The highest thruster on an underwater vehicle needs a guard over the upper half of its duct, so that the duct does not touch a tunnel roof while the vehicle is level. The duct is 150 mm across at its mouth and tapers aft. The guard stands in a plane 9 mm aft of that mouth, square to the thruster's axis. Its only support is an arch of 20 x 2 mm aluminium tube, which arrives from ahead at the top, with its centreline 86 mm above the axis, and is hollowed at its end to fit a 20 mm cross tube, with the tips of the hollow cut off 5 mm ahead of the guard's plane. Allow for a 200 N knock at any point. The vehicle must not carry trapped air when it dives, in fresh or sea water. Ten are made a year.

I continue the arch's own tube, 20 x 2 mm in 6061-T4, which bends well and can be welded to the arch. The hoop is a half circle of 86 mm centreline radius with a 4 mm straight at each end, so it meets the arch at its crown. Its inside radius of 76 mm clears the duct by about 2.5 mm.

The worst knock pushes a free end fore or aft. At the crown it gives 200 × 86 / 464 = 37 MPa in bending and 200 × 90 / 928 = 19 MPa in torsion, acceptable beside a weld in this alloy. An inward knock bends the hoop about 0.3 mm, which the gap to the duct allows.

The ends are left open, and a 4 mm hole goes through the outer wall at the crown. Its edge is only 3 mm from the arch's end, where the weld runs, so the hole is cleared with the drill after welding. Water enters from below while air leaves at the top.

CAD program (build123d, mm):

```python
"""Duct hoop."""

from math import radians, tan
from build123d import *

TUBE_D = 20
TUBE_WALL = 2
FLOOD_D = 4
HOOP_R = 86
DOWN = (Align.CENTER, Align.CENTER, Align.MAX)
Y = Vector(0, 1, 0)
Z = Vector(0, 0, 1)


def at(point, way=Z, x=None):
    return Plane(point, x_dir=x, z_dir=way).location


def mirrored(half):
    """The corners of an outline that is symmetric about u = 0."""
    return [*half, *[(-p[0], *p[1:]) for p in reversed(half)]]


def centre_line(corners):
    """Straights and arcs through (x, y, z); a fourth number is the radius of the bend at that corner."""
    points = [Vector(c[:3]) for c in corners]
    edges, here = [], points[0]
    for before, corner, after, row in zip(points, points[1:], points[2:], corners[1:]):
        inward, onward = (corner - before).normalized(), (after - corner).normalized()
        reach = row[3] * tan(radians(inward.get_angle(onward)) / 2)
        start, end = corner - inward * reach, corner + onward * reach
        if (start - here).length > 1e-4:
            edges.append(Edge.make_line(here, start))
        edges.append(Edge.make_tangent_arc(start, inward, end))
        here = end
    return Wire([*edges, Edge.make_line(here, points[-1])])


def tube_section(path, d, bore):
    with BuildSketch(Plane(path @ 0, z_dir=path % 0)) as section:
        Circle(d / 2)
        Circle(bore / 2, mode=Mode.SUBTRACT)
    return section.sketch


def drill(places, d, depth, above=0):
    with Locations(*[p * Pos(0, 0, above) for p in places]):
        Cylinder(d / 2, depth + above, align=DOWN, mode=Mode.SUBTRACT)


DUCT_HOOP_CORNERS = mirrored([(HOOP_R, -4, 0), (HOOP_R, HOOP_R, 0, HOOP_R)])

path = centre_line(DUCT_HOOP_CORNERS)
with BuildPart() as hoop:
    sweep(tube_section(path, TUBE_D, TUBE_D - 2 * TUBE_WALL), path)
    drill([at((0, HOOP_R, 0), Y)], FLOOD_D, 0, above=TUBE_D)

result = hoop.part
```
